A fan motor stands slightly too tall for the flat top of our window cleaning robot, and needs a cap over it. Measure from the motor's axis, with heights above the glass.

The robot's ABS cover is 2 mm thick, from 55 to 57 mm high, with a 43.3 mm hole on the axis. The cap comes in from below and is joined permanently to the cover's inner face. The motor's rotor is 30 mm across, turns at 25,000 rpm and ends at 56 mm. The handle's underside is at 73.7 mm, and fingers have to pass between, so stay low.

The motor's cooling air leaves through the cap. No finger may reach the rotor. The cap is seen from outside and gets damp. We need 60,000 a year.

ABS welds well to the ABS cover, so I mould the cap in it, with a wall of 1.5 mm. It is 43 mm across, which leaves 0.15 mm all round in the hole, and ends at 61.5 mm. Inside, the roof is at 60 mm: 4 mm over the rotor, room for the air to turn. With the handle's underside at 73.7 mm, that leaves 12 mm over the cap, but a large finger is about 20 mm thick, so the gap is 8 mm too low for fingers to pass. A lower cap can't mend this, as even the bare cover leaves only 16.7 mm. I therefore ask the handle's designer to raise the handle by 10 mm on longer legs, with its underside at 83.7 mm, which makes the robot 10 mm taller. That leaves 22 mm over the cap, and the sloped, rounded shoulder gives fingertips a little more.

A flange of 48 mm, 1.2 mm thick, bears on the cover's inner face. It carries a ridge 0.4 mm wide and 0.35 mm high, which melts first in ultrasonic welding and makes a continuous joint.

Five slots in the roof let the air out. They are 2 mm wide, too narrow for a finger, and follow the round outline, the longest being 26 mm. They run straight through, so the tool needs no slide.

The model, in build123d:

```python
"""Motor cap."""

import functools
import math
from build123d import *

WALL, THIN, RIB = 2, 1.5, 1.2  # walls of the case, walls of small mouldings, ribs
DRAFT = 0.5
RIDGE_W, RIDGE_H = 0.4, 0.35  # the energy directors of the ultrasonic welds, drawn unmelted
TOP = 57
CEILING = TOP - WALL
CAP_D, CAP_H = 43, 4.5
LOW = (Align.CENTER, Align.CENTER, Align.MIN)


def slope(degrees):
    return math.tan(math.radians(degrees))


def rounded(w, h, r=0, at=((0, 0),)):
    """Rectangles with round corners; an oblong where r is half the shorter side."""
    with BuildSketch() as outline:
        with Locations(*at):
            if 2 * r >= min(w, h):
                SlotOverall(max(w, h), min(w, h), rotation=90 * (h > w))
            elif r:
                RectangleRounded(w, h, r)
            else:
                Rectangle(w, h)
    return outline.sketch


def outline_of(*points):
    with BuildSketch() as outline:
        with BuildLine():
            Polyline(*points, close=True)
        make_face()
    return outline.sketch


def drafted(outline, root, tip, lean=DRAFT, edge=0):
    """Solids that have the outline at the height root and narrow toward the height tip, where their edge has the radius edge."""
    way, solids = (0, 0, math.copysign(1, tip - root)), []
    for face in outline.faces():
        with BuildPart() as prism:
            extrude(Pos(0, 0, root) * face, amount=abs(tip - root), dir=way)
            if lean:
                draft([f for f in prism.faces() if abs(f.normal_at().Z) < 0.5], Plane((0, 0, root), z_dir=way), lean)
            if edge:
                fillet(prism.faces().sort_by(Axis((0, 0, 0), way))[-1].edges(), edge)
        solids.append(prism.solid())
    return solids


def block(outline, root, tip, lean=DRAFT, mode=Mode.ADD, places=(Location(),), edge=0):
    """A feature: drafted walls, ribs or pockets."""
    with Locations(*places):
        add(drafted(outline, root, tip, lean, edge), mode=mode)


def boss(at, d, root, tip, lean=DRAFT, mode=Mode.ADD):
    """A feature: round bosses, d across at the height tip and wider toward root."""
    ends = (d / 2 + abs(tip - root) * slope(lean), d / 2)
    with Locations(*[(x, y, min(root, tip)) for x, y in at]):
        if lean:
            Cone(*(ends if tip > root else ends[::-1]), abs(tip - root), align=LOW, mode=mode)
        else:
            Cylinder(d / 2, abs(tip - root), align=LOW, mode=mode)


def turned(*points, mode=Mode.ADD):
    """A feature: the profile (radius, z) revolved about z."""
    revolve(Plane.XZ * outline_of(*points), Axis.Z, mode=mode)


def director(x=0, y=0, way=1):
    """The corners of an energy director's section."""
    return (x - RIDGE_W / 2, y), (x, y + way * RIDGE_H), (x + RIDGE_W / 2, y)


O = [(0, 0)]


@functools.cache
def make_motor_cap():
    with BuildPart() as cap:
        with BuildSketch(Plane.XZ) as section:
            add(outline_of((0, CEILING - RIB), (CAP_D / 2, CEILING - RIB), (CAP_D / 2 - 0.1, TOP + 1), (CAP_D / 2 - 5, TOP + CAP_H), (0, TOP + CAP_H)))
            fillet([v for v in section.vertices() if v.X > 1 and v.Y > TOP], 4)
        revolve(axis=Axis.Z)
        boss(O, CAP_D + 5, CEILING - RIB, CEILING, 0)  # welding flange
        turned(*director(CAP_D / 2 + 1.3, CEILING))
        for k in range(-2, 3):  # the motor's cooling air leaves under the handle
            block(rounded(2 * math.sqrt(13 ** 2 - (4.5 * k) ** 2), 2, 2, [(0, 4.5 * k)]), TOP, TOP + CAP_H, 0, Mode.SUBTRACT)
        turned((0, CEILING - RIB), (CAP_D / 2 - THIN, CEILING - RIB), (CAP_D / 2 - THIN - 0.1, TOP + 0.2), (CAP_D / 2 - 5.5, TOP + CAP_H - THIN), (0, TOP + CAP_H - THIN), mode=Mode.SUBTRACT)
    return cap.part


result = make_motor_cap()
```
